Both ball screws of a robot's lift need a hard limit at each end, in case the motor runs on. That makes four identical pieces per robot and 4,000 a year. Each sits round the 16 mm screw, which turns, against a fixed plate with a 22 mm hole. The hole is 3 mm deep at one end of the screw and 5 mm at the other. Behind it is a bearing, 5 mm in from the plate's face at both ends, which must not be touched.

The nut arrives with its 28 mm body at one end and its 48 mm flange at the other. Four screw heads stand 5 mm out of the flange's face and leave a circle of 29.5 mm free between them. At the end of travel its face is 19 mm from the plate, and a 3 mm rubber ring has to fit between nut and stop. The nut can push with 4 kN. There is no room for screws round the hole.

The stop fills 19 less 3, so it is a ring 16 mm long. It is 28 mm outside, to match the smaller of the nut's two faces and to pass between the screw heads with 0.75 mm to spare all round, and 18 mm inside, 1 mm clear of the turning screw all round. That leaves 361 mm² of section, and 4 kN on it is only 11 MPa, so 6061 is strong enough.

A 21.9 mm spigot centres the ring in the plate's hole. It is 2.5 mm long, which keeps it within the shallower hole and 2.5 mm short of the bearing. The spigot's end tapers slightly so that it starts easily.

The nut only ever pushes the ring against its plate, so glue is enough to keep it there. All its surfaces are round about one axis, which lets it be turned, drilled and parted off in one chucking.

The model, in build123d:

```python
"""Stop collar."""

from build123d import *

LEAD_IN = 0.5
RETAINER_BORE = 22
BUFFER_D = 28
BUFFER_BORE = 18
COLLAR_L, COLLAR_SPIGOT = 16, 2.5


def outline(points):
    """A polygon of (x, y) or (x, y, corner radius)."""
    if sum(a[0] * b[1] - a[1] * b[0] for a, b in zip(points, points[1:] + points[:1])) < 0:
        points = points[::-1]
    with BuildSketch() as shape:
        Polygon(*[p[:2] for p in points], align=None)
        for x, y, radius in (p for p in points if len(p) == 3):
            fillet(shape.vertices().sort_by_distance((x, y, 0))[0], radius)
    return shape.sketch


COLLAR_PROFILE = [(RETAINER_BORE / 2 - 0.55, -COLLAR_SPIGOT), (RETAINER_BORE / 2 - 0.05, LEAD_IN - COLLAR_SPIGOT), (RETAINER_BORE / 2 - 0.05, 0), (BUFFER_D / 2, 0), (BUFFER_D / 2, COLLAR_L)]
profile = [(BUFFER_BORE / 2, -COLLAR_SPIGOT)] + COLLAR_PROFILE + [(BUFFER_BORE / 2, COLLAR_L)]

with BuildPart() as piece:
    with BuildSketch(Plane.XZ):
        add(outline(profile))
    revolve(axis=Axis.Z)

result = piece.part
```
